The visible front surround of a laboratory instrument, wiped with 70% ethanol. Positions are (across, height above the bench) in mm, with depth forward from the seam where it meets the hood. The hood's outline is 320 wide, from 18 to 350 high, corner radius 26. The doors in the middle have faces bowed to 640 radius across and 1300 upward, foremost at (0, 184) at depth 40; this part continues that surface.

An inner moulding, 181.4 wide from 33.8 to 315.2 high, corner radius 23.7, fills its middle. These are its sizes at depth 17; from there its sides draft inward by 1° toward the front. That moulding's flange lies at depth 17 with screw holes at (±98, 75), (±98, 180) and (±98, 285). A steel frame at the seam has 4 mm holes at (±148, 50) and (±148, 316). A push button with a 25 mm thread, 29 mm head and rear nut sits square to the face at (128, 101.5). Yearly need: 1,000.

A face bowed both ways, with fixings hidden behind it, calls for injection moulding in PC-ABS. The shell is 3 mm thick with 1° of draft, and its outer edge is rounded to 4 mm.

The window is 182 mm wide at depth 17 and narrows forward by the same 1° as the inner moulding, so it leaves 0.3 mm all round it. Ten cored bosses take 2.9 mm screws from behind: four reach back to the seam for the frame, and six end at depth 17 for the inner moulding's flange. They are 7 mm thick at the face and taper backward so that they release.

At the button the face leans about 12° to the mould's opening direction. A hole cored straight must therefore be wider than the thread, and 26.2 mm lets the leaning 25 mm body through. A collar 1.5 mm high gives the head a flat seat, and a flat recess behind seats the nut. A groove 0.6 mm wide crosses the face at the button's height. Its walls lie along the mould's opening direction, also down the sides to the seam, so it makes no undercut.

CAD program (CadQuery, mm):

```python
"""Bezel."""

import math
import cadquery as cq

PILOT = 2.3  # for 2.9 screws in plastic
WIDTH, BOTTOM, TOP, CORNER = 320, 18, 350, 26
MID = (BOTTOM + TOP) / 2
BULGE, BOW_ACROSS, BOW_UP = 40, 640, 1300
WALL = 2.5
BEZEL_WALL = 3
DRAFT = 1
BEZEL_EDGE = 4
WINDOW_W = 182
WINDOW_YS = (33.5, 315.5)
WINDOW_R = 24
RECESS_Z = 17
GROOVE_Y, GROOVE = 101.5, 0.6
BUTTON_X = 128
BUTTON_D = 29
BUTTON_M = 25
COLLAR_D = 36
COLLAR_H = 1.5
BEZEL_BOSSES = [(x, y, 0) for x in (-148, 148) for y in (50, 316)]
SURROUND_BOSSES = [(x, y, RECESS_Z) for x in (-98, 98) for y in (75, 180, 285)]


def oblong(width, ys, r, inset=0):
    """A rounded rectangle about its own middle."""
    height = ys[1] - ys[0]
    return cq.Sketch().rect(width - 2 * inset, height - 2 * inset).vertices().fillet(r - inset)


def bow(inset=0):
    """All that lies behind the front's doubly curved face, or inset behind it."""
    half, low = WIDTH / 2 + 50, -75
    radius = BOW_ACROSS - inset
    side = BULGE - BOW_ACROSS + math.sqrt(radius**2 - half**2)
    axis_z = BULGE - BOW_UP
    return (
        cq.Workplane("XZ", origin=(0, MID, 0))
        .moveTo(-half, low)
        .lineTo(half, low)
        .lineTo(half, side)
        .threePointArc((0, BULGE - inset), (-half, side))
        .close()
        .revolve(22, (0, axis_z), (1, axis_z))
        .rotate((0, MID, axis_z), (1, MID, axis_z), -11)
    )


def on_face(x, y):
    """The place on the front's face at x, y, square to it."""
    across = math.asin(x / BOW_ACROSS)
    radius = BOW_UP - BOW_ACROSS * (1 - math.cos(across))
    up = math.asin((y - MID) / radius)
    return (
        cq.Location((x, y, BULGE - BOW_UP + radius * math.cos(up)))
        * cq.Location((0, 0, 0), (1, 0, 0), -math.degrees(up))
        * cq.Location((0, 0, 0), (0, 1, 0), math.degrees(across))
    )


def domed(inset=0):
    """The drafted case up to the front's face, or inset within it."""
    return (
        cq.Workplane("XY", origin=(0, MID, 0))
        .placeSketch(oblong(WIDTH, (BOTTOM, TOP), CORNER, inset))
        .extrude(BULGE + 2, taper=DRAFT)
        .intersect(bow(inset))
        .faces("%TORUS")
        .edges()
        .fillet(BEZEL_EDGE - inset)
    )


def peg(d, x, y, z0, z1):
    """A round peg from z0 to z1 that narrows on the way."""
    length = abs(z1 - z0)
    end = d / 2 - length * math.tan(math.radians(DRAFT / 2))
    return cq.Solid.makeCone(d / 2, end, length, (x, y, z0), (0, 0, 1 if z1 > z0 else -1))


BUTTON = on_face(BUTTON_X, GROOVE_Y)

groove = (
    cq.Workplane("XY", origin=(0, GROOVE_Y, 0))
    .box(WIDTH + 2, GROOVE, BULGE, centered=(True, True, False))
    .cut(domed(GROOVE))
)

collar = cq.Solid.makeCone(
    COLLAR_D / 2 + COLLAR_H, BUTTON_D / 2 + 1, 2 * COLLAR_H, (0, 0, -COLLAR_H)
).moved(BUTTON)

# seat of the button's nut
seat = cq.Solid.makeCone(COLLAR_D / 2, COLLAR_D / 2 - 1, 2, (0, 0, -WALL - 2)).moved(BUTTON)

button_hole = (
    cq.Workplane("XY", origin=(BUTTON_X, GROOVE_Y, 0))
    .circle((BUTTON_M + 1.2) / 2)
    .extrude(BULGE)
)

window = (
    cq.Workplane("XY", origin=(0, sum(WINDOW_YS) / 2, RECESS_Z))
    .placeSketch(oblong(WINDOW_W, WINDOW_YS, WINDOW_R))
    .extrude(BULGE + 2 - RECESS_Z, taper=DRAFT)
)

part = (
    domed()
    .cut(groove)
    .union(collar)
    .cut(domed(BEZEL_WALL))
    .cut(seat)
    .cut(button_hole)
    .cut(window)
)

# Screw bosses from the points up into the bezel's face
for x, y, z in BEZEL_BOSSES + SURROUND_BOSSES:
    top = on_face(x, y).toTuple()[0][2] - BEZEL_WALL / 2
    part = part.union(peg(7, x, y, top, z)).cut(peg(PILOT + 0.1, x, y, z, top - 1))

result = part
```
